- Shares one pull equally between two neighbouring fingers of a prosthetic hand, whatever their positions.
- Datum: the pivot's centre; x is the direction of pull, y runs across the hand.
- Pivot: a pin with a 4.5 mm journal, carried by a bar above.
- Two 3 mm studs slide along x on lines at y = +10.5 and -10.5. With the fingers level, the first stands 5 mm further along x than the second. The bar's own tilt shifts the pivot up to 0.9 mm off the middle between these lines.
- The part drops over the studs from above and tilts up to 25° with the first stud behind the second, and up to 21° with it ahead.
- Height free between the studs' blocks and the bar: 2.0 mm.
- A moving arm beside it comes within 14.7 mm of the pivot.
- Load: 340 N on each stud, 680 N on the pivot.
- Two in each hand, so 60 a year. Dry, greased.

Equal arms of 10.5 mm make the shares equal. At the bar's full tilt the pivot stands 0.9 mm off the middle, and the shares are 46 and 54 %. There the part misses the equal shares that the brief asks for. The cure lies in the bar and not in this lever: the bar must hold the pivot pin in a slot along its length, and a straight guide along x must keep the pin midway between the studs' lines. The studs keep to straight lines while the lever tilts, so each end is an open fork and not a hole. The ends are offset by +2.5 and -2.5 mm, which keeps the lever square when the fingers are level.

It is laser-cut from 1.5 mm spring steel 301, which fits the 2.0 mm height, and the pivot hole is reamed to 4.6 mm in a jig. The fork slots are 3.2 mm wide, for 0.2 mm of play. The tips are trimmed to a radius of 14.3 mm, to pass the arm.

At the pivot, 340 N x 10.5 mm on a 9.6 mm width less the hole gives about 175 MPa. The fork's prong is the weak place: about 2.9 mm wide near its root, it sees some 400 MPa with the lever square. Tilted 21°, the stud bears 12.2 mm out along the fork instead of 10.5 mm, and the prong sees some 740 MPa. That is why I use full-hard spring strip, which yields at about 965 MPa, and not plain stainless.

The part in CadQuery (millimetres):

```python
"""Rocker."""

import math
import cadquery as cq

PLAY = 0.1
PIN_SHOULDER = 0.5
LINK_T = 1.5
SEAT_PIN = 3
LEVER_PIN = 4
ROCKER_ARM = 10.5
ROCKER_SKEW = 2.5
ROCKER_EYES = (4.8, 4.6)
ROCKER_REACH = 14.3  # the forks' tips swing past the moving arm beside the part


def polar(radius, angle, x=0, y=0):
    return x + radius * math.cos(math.radians(angle)), y + radius * math.sin(math.radians(angle))


def opposite(point):
    return -point[0], -point[1]


# the middle eye is joined to the end eyes by their tangents
hub, end = ROCKER_EYES
way = math.degrees(math.atan2(ROCKER_ARM, ROCKER_SKEW))
spread = math.degrees(math.acos((hub - end) / math.hypot(ROCKER_SKEW, ROCKER_ARM)))
a = polar(hub, way - spread)
b = polar(end, way - spread, ROCKER_SKEW, ROCKER_ARM)
tip = polar(end, way, ROCKER_SKEW, ROCKER_ARM)
c = polar(end, way + spread, ROCKER_SKEW, ROCKER_ARM)
d = polar(hub, way + spread)
side = polar(hub, way + 90)

rocker = (
    cq.Workplane("XY")
    .moveTo(*a)
    .lineTo(*b)
    .threePointArc(tip, c)
    .lineTo(*d)
    .threePointArc(side, opposite(a))
    .lineTo(*opposite(b))
    .threePointArc(opposite(tip), opposite(c))
    .lineTo(*opposite(d))
    .threePointArc(opposite(side), a)
    .close()
    .extrude(LINK_T)
    .intersect(cq.Workplane("XY").circle(ROCKER_REACH).extrude(LINK_T))
)

# forks
rocker = (
    rocker.pushPoints([(ROCKER_SKEW, ROCKER_ARM + 3), (-ROCKER_SKEW, -ROCKER_ARM - 3)])
    .slot2D(9 + SEAT_PIN + 0.2, SEAT_PIN + 0.2, 90)
    .cutBlind(LINK_T)
)

# lever pin's eye
rocker = (
    rocker.pushPoints([(0, 0)])
    .circle((LEVER_PIN + PIN_SHOULDER + PLAY) / 2)
    .cutBlind(LINK_T)
)

result = rocker
```
